Between the two seat plates of an air hammer's valve, a spacer has to give a loose steel disc, 15.6 mm across and 1.2 mm thick, room to flip to and fro between their seats about 75 times a second. The disc must open at least 25 mm² round a 12 mm port but travel no more than 1 mm, so that it turns over quickly. Measured from the disc's centre and seen from the rear, return air crosses the spacer at radius 14.5 mm and 180° into a 5.5 mm hole, and dowels of 3 and 4 mm stand at that radius at −12° and 90°; 5.1 to 6.3 kN clamps the flat 38 mm plates together, with live air at 6.3 bar round them and in a moat, 20 mm across, that each seat plate has round its seat on the side toward the spacer. Make it for 3,000 hammers a year, one in each.

The thickness sets the disc's travel. At 2 mm the disc moves 0.8 mm and opens π × 12 × 0.8 = 30 mm², which meets both limits.

The hole for the disc is 16 mm, so the disc has 0.2 mm of play all round: enough to float, too little to wander off its seats. The outside matches the 38 mm plates. The return hole is 5.5 mm like its neighbour, and 3.75 mm of metal separates it from the disc's room. The moats reach under that land to a radius of 10 mm, so only 14.5 − 2.75 − 10 = 1.75 mm of it touches the seat plates. Between the hole and the rim there is also 19 − 14.5 − 2.75 = 1.75 mm. Both lands have to seal, because live air stands on one side of them and return air on the other.

I use 16MnCr5, case hardened, because the disc's rim rubs the bore. Both faces are ground flat and parallel, since they seal metal to metal and their distance sets the valve's travel. The dowel holes have 0.1 mm of play for fitting by hand.

CAD program (OpenSCAD, mm):

```openscad
// Valve case.

$fn = 96;

return_d = 5.5;
hole_circle_r = 14.5;
return_at = [-hole_circle_r, 0];
dowels = [[3, -12], [4, 90]];  // diameter and angle: unlike, so that no plate of the valve goes on upside down
dowel_play = 0.1;
stack_d = 38;
case_t = 2;
disc_room_d = 16;

eps = 0.01;

// Dowel holes; side is -1 for a plate that lies upside down.
module dowel_holes(thickness, side = 1) {
    for (dowel = dowels)
        rotate(side * dowel[1])
            translate([hole_circle_r, 0, -eps])
                cylinder(d = dowel[0] + dowel_play, h = thickness + 2 * eps);
}

// What the plates of the valve have in common.
module plate(thickness, side = 1) {
    difference() {
        cylinder(d = stack_d, h = thickness, $fn = 180);
        dowel_holes(thickness, side);
    }
}

difference() {
    plate(case_t);
    translate([0, 0, -eps])
        cylinder(d = disc_room_d, h = case_t + 2 * eps);
    translate([return_at.x, return_at.y, -eps])
        cylinder(d = return_d, h = case_t + 2 * eps);
}
```
